- Job: one half of a hinged ring that wedges two KF40 vacuum flanges together. It carries the hinge link and the swing bolt.
- Datum: pipe axis at x = y = 0, flange joint at z = 0, the ring's split at x = 0.
- Flanges: rims 55 mm outside, tube 44.5 mm, stack 11.0 mm unsqueezed, 9.6 to 9.9 mm seated.
- Groove to ISO 2861: 15° flanks, 9.7 to 10.1 mm wide at diameter 55, root 59 to 60, bore 46.5 to 48.5.
- Link: 3 mm thick, 11 mm wide, round ends, on a pin at (6.75, 41). It swings about 38° inward and 190° outward from −x.
- Bolt: M6, eye 10 mm across and 6 mm thick, on a pin at (8, −40). It swings outward at least 90° from −x.
- Both pins: body 5 mm, 13.5 mm from under the head to a 118° shoulder; 3.5 mm tail, spread 16 mm from the head.
- Loads: 1,800 N each from bolt and link, toward −x.
- Keep 1 mm clear of x = 0 when seated on a 9.9 mm stack.
- Room air, −20 to 150 °C, no rust or flaking.
- 20,000 a year.

The undercut groove, two slots and two lugs would waste most of a bar if milled, so at this volume I investment cast it in stainless steel 304 and drill only the pin holes. Groove and slots open toward the split, where the die's slides can withdraw.

The pins' 16 mm grip sets the thickness. A 68 mm outside diameter leaves a 4.5 mm wall behind the 59 mm root. The lips are cut back toward the split so that they swing past the rims, and a 30° cone flares their ends over the unsqueezed stack.

The ear's 3.8 mm slot gives the link 0.4 mm a side, between cheeks 6.1 mm thick. The fork's 6.6 mm slot gives the eye 0.3 mm a side, between prongs 4.7 mm thick.

Each pin hole is 5.1 mm, then narrows to 3.6 mm at a 118° seat inside the upper cheek. The pin's shoulder lands there, so spreading the tail cannot close the slot. The split faces stand 1.5 mm back at the ear and 2.25 mm at the fork.

The part in CadQuery (millimetres):

```python
"""Pivot half."""

from math import radians, sqrt, tan
import cadquery as cq

FLANGE_D = 55
GROOVE_W = 9.8  # at the flanges' outside diameter
FLANK_ANGLE = 15
ROOT_D = 59
BORE_D = 48.5  # the standard's largest
ROOT_R = 0.5
LIP_R = 0.4
FLARE_ANGLE = 30
FLARE_SHIFT = 2.5
FLARE_D = 56.2  # where this cone has the groove's width
RING_D = 68
THICK = 16
EDGE_R = 1
RELIEF_Y = 31  # the lips are cut back from here, to swing past the rims
RELIEF_ANGLE = 30
EAR_RELIEF_R = 4
FORK_RELIEF_R = 7
EAR_GAP = 3  # between the ears when the halves are seated on the flanges
EAR_W = 10.5
EAR_Y = 41
NECK_R = 12
EAR_SLOT = 3.8
EAR_SLOT_R = 1
WINDOW_X = 12  # where the link's slot ends in the groove's root
TIE_X, TIE_Y = 1.5, 34  # behind the window a wedge ties the ear's two cheeks together
TIE_R = 1.5
FORK_GAP = 4.5  # between the forks when seated; thin flanges and full torque leave more than 1
FORK_W = 11.5
FORK_Y = 47
FORK_TIP_R = 1.8
FORK_ROOT_R = 1.2
FORK_SLOT = 6.6
FORK_FLOOR_Y = 34.5  # stops the bolt before its wing nut can touch the ring
FORK_FLOOR_R = 0.6
PRONG_R = 0.4
BOLT_Y = 40
RIVET_HOLE = 5.1
SHOULDER_L = 13.5
SHOULDER_ANGLE = 118  # the drill's point
TAIL_HOLE = 3.6  # the set tail fills it
SINK_D = 5.5  # clears the radius under the head
EAR_X, FORK_X = EAR_GAP / 2, FORK_GAP / 2
LINK_PITCH = EAR_GAP + EAR_W
PIN_X = LINK_PITCH / 2
EAR_PIN = (PIN_X, EAR_Y)
BOLT_PIN = (FORK_X + FORK_W / 2, -BOLT_Y)
SHOULDER_SLOPE = tan(radians(90 - SHOULDER_ANGLE / 2))


def corner(body, x, y):
    """The upright edge of a body that lies nearest to a point."""
    return body.edges("|Z").edges(cq.selectors.NearestToPointSelector((x, y, 0)))


def circle_y(d, x):
    return sqrt((d / 2) ** 2 - x ** 2)


def shoulder(d):
    """The point of the rivet's shoulder at diameter d, from the face under its head."""
    return d / 2, SHOULDER_L + (RIVET_HOLE - d) / 2 * SHOULDER_SLOPE


def wedge(angle, gauge_d):
    """A groove's section from its axis to the root; it has the standard's width at gauge_d."""
    wide, narrow = (GROOVE_W / 2 + (gauge_d - d) / 2 * tan(radians(angle)) for d in (0, ROOT_D))
    return [(0, -wide), (ROOT_D / 2, -narrow), (ROOT_D / 2, narrow), (0, wide)]


def link_slot():
    """The room for the link in the ear; it opens into the groove as a window."""
    return (
        cq.Workplane("XY")
        .workplane(offset=-EAR_SLOT / 2)
        .polyline([(-RING_D, 0), (WINDOW_X, 0), (WINDOW_X, circle_y(ROOT_D + 2 * TIE_R, WINDOW_X)), (TIE_X, TIE_Y),
                   (RING_D, TIE_Y), (RING_D, RING_D), (-RING_D, RING_D)])
        .close()
        .extrude(EAR_SLOT)
        .edges("|Z").fillet(TIE_R)
        .faces("|Z").edges().fillet(EAR_SLOT_R)
    )


def half_casting():
    """One casting serves both halves. Pipe axis along z, ear at +y, fork at -y."""
    relief_x = FORK_X + RELIEF_Y * tan(radians(RELIEF_ANGLE))
    ear_end, fork_end = EAR_X + EAR_W, FORK_X + FORK_W
    neck_y, fork_root_y = circle_y(RING_D, ear_end), -circle_y(RING_D, fork_end)
    bore = (
        cq.Workplane("XY")
        .workplane(offset=-THICK / 2)
        .moveTo(0, -BORE_D / 2)
        .threePointArc((BORE_D / 2, 0), (0, BORE_D / 2))
        .close()
        .extrude(THICK)
    )
    half = (
        cq.Workplane("XY")
        .workplane(offset=-THICK / 2)
        .moveTo(FORK_X, -FORK_Y)
        .lineTo(fork_end, -FORK_Y)
        .lineTo(fork_end, fork_root_y)
        .threePointArc((RING_D / 2, 0), (ear_end, neck_y))
        .lineTo(ear_end, EAR_Y)
        .threePointArc((PIN_X, EAR_Y + EAR_W / 2), (EAR_X, EAR_Y))
        .lineTo(EAR_X, RELIEF_Y)
        .lineTo(relief_x, 0)
        .lineTo(FORK_X, -RELIEF_Y)
        .close()
        .extrude(THICK)
        .cut(bore)
    )
    half = half.edges(cq.selectors.BoxSelector((0, 0, -1), (EAR_W, RING_D / 2, 1))).fillet(EAR_RELIEF_R)
    half = half.edges(cq.selectors.BoxSelector((0, -RING_D / 2, -1), (EAR_W, 0, 1))).fillet(FORK_RELIEF_R)
    half = corner(half, ear_end, neck_y).fillet(NECK_R)
    half = corner(half, fork_end, fork_root_y).fillet(FORK_ROOT_R)
    half = half.edges("|Z").edges("<Y").fillet(FORK_TIP_R)
    half = half.faces("|Z").edges().fillet(EDGE_R)

    # Slot for the bolt, between two rounded prongs
    fork_slot = (
        cq.Workplane("XY")
        .box(RING_D / 2, FORK_Y, FORK_SLOT, centered=(False, False, True))
        .translate((0, -FORK_FLOOR_Y - FORK_Y, 0))
        .edges("|X").fillet(FORK_FLOOR_R)
    )
    slot_z = FORK_SLOT / 2 + 0.1
    half = (
        half.cut(fork_slot)
        .edges(cq.selectors.BoxSelector((0, -FORK_Y - 1, -slot_z), (RING_D / 2, -FORK_FLOOR_Y + 0.1, slot_z)))
        .edges("<Y or (not |X)")
        .fillet(PRONG_R)
    )

    # Groove for the two flange rims, and its flare; drawn towards -x, so that their seams miss the casting
    groove = (
        cq.Workplane(cq.Plane((0, 0, 0), (-1, 0, 0), (0, 1, 0)))
        .polyline(wedge(FLANK_ANGLE, FLANGE_D))
        .close()
        .revolve(360, (0, 0, 0), (0, 1, 0))
        .edges("%CIRCLE").fillet(ROOT_R)
    )
    flare = (
        cq.Workplane(cq.Plane((-FLARE_SHIFT, 0, 0), (-1, 0, 0), (0, 1, 0)))
        .polyline(wedge(FLARE_ANGLE, FLARE_D))
        .close()
        .revolve(360, (0, 0, 0), (0, 1, 0))
    )
    # The groove's rim and the creases of the flare, without the long arcs along the root
    lip_z = THICK / 2 - 1.2 * EDGE_R
    half = (
        half.cut(groove)
        .cut(flare)
        .edges(cq.selectors.BoxSelector((0, -RELIEF_Y, -lip_z), (RING_D / 2, RELIEF_Y, lip_z)))
        .edges("not |Z")
        .filter(lambda e: e.Length() < RING_D / 2)
        .fillet(LIP_R)
    )
    return half.cut(link_slot())


def drilled_half(up, *pins):
    """Stepped rivet holes; their narrow ends point up (1) or down (-1) the casting's z."""
    hole = (
        cq.Workplane("XZ")
        .polyline([(0, 0), (SINK_D / 2, 0), (RIVET_HOLE / 2, (SINK_D - RIVET_HOLE) / 2), shoulder(RIVET_HOLE),
                   shoulder(TAIL_HOLE), (TAIL_HOLE / 2, THICK), (0, THICK)])
        .close()
        .revolve(360, (0, 0, 0), (0, 1, 0))
    )
    half = half_casting()
    for x, y in pins:
        place = cq.Plane((x, y, -up * THICK / 2), (1, 0, 0), (0, 0, up)).location
        half = half.cut(cq.Workplane(obj=hole.val().moved(place)))
    return half


result = drilled_half(1, EAR_PIN, BOLT_PIN)
```
